A toggle latch on the housing of a band saw holds a hinged sheet-steel cover shut. The latch needs something on the cover to pull on: this part.
- It stands square on the cover's outer face, 24 mm from the latch's pivot. The pivot's axis lies 7 mm out from that face.
- The latch's lever is a plate that lies 5 to 10 mm out from the face when shut. Its eye is 10 mm wide, and the eye's far edge is 27.6 mm from the pivot.
- The lever must swing on and off by hand without catching, and then hold the cover with less than 1 mm of play.
- The cover is 1.5 mm thick and coated; coolant splashes it.
- One for each of two covers, 400 a year.

A plain pin is enough: 6 mm in diameter and 12 mm long, turned from S235 bar, welded to the cover and powder coated with it.

The eye's far edge lies 27.6 - 24 = 3.6 mm beyond the pin's axis. A radius of 3 mm leaves 0.6 mm of play.

The length has two limits. The lever reaches 10 mm out, and the pin keeps its full diameter to 11 mm, so the eye cannot slip off. But the eye swings in an arc about the pivot. The pin's outer corner lies √(27² + 4²) = 27.3 mm from there and just passes. On a pin 14 mm long it would lie at √(27² + 6²) = 27.7 mm and catch.

Both ends have a 1 mm chamfer. The outer one leads the eye on; the one at the foot makes room for the weld.

The model, in FreeCAD:

```python
"""Latch stud."""

import FreeCAD as App
import Part
from FreeCAD import Vector

diameter = 6
length = 12
edge = 1

# Turned along Z, with both ends chamfered
radius = diameter / 2
points = [
    Vector(0, 0, 0),
    Vector(radius - edge, 0, 0),
    Vector(radius, 0, edge),
    Vector(radius, 0, length - edge),
    Vector(radius - edge, 0, length),
    Vector(0, 0, length),
]
profile = Part.Face(Part.makePolygon(points + points[:1]))

result = profile.revolve(Vector(0, 0, 0), Vector(0, 0, 1), 360)
Part.show(result)
```
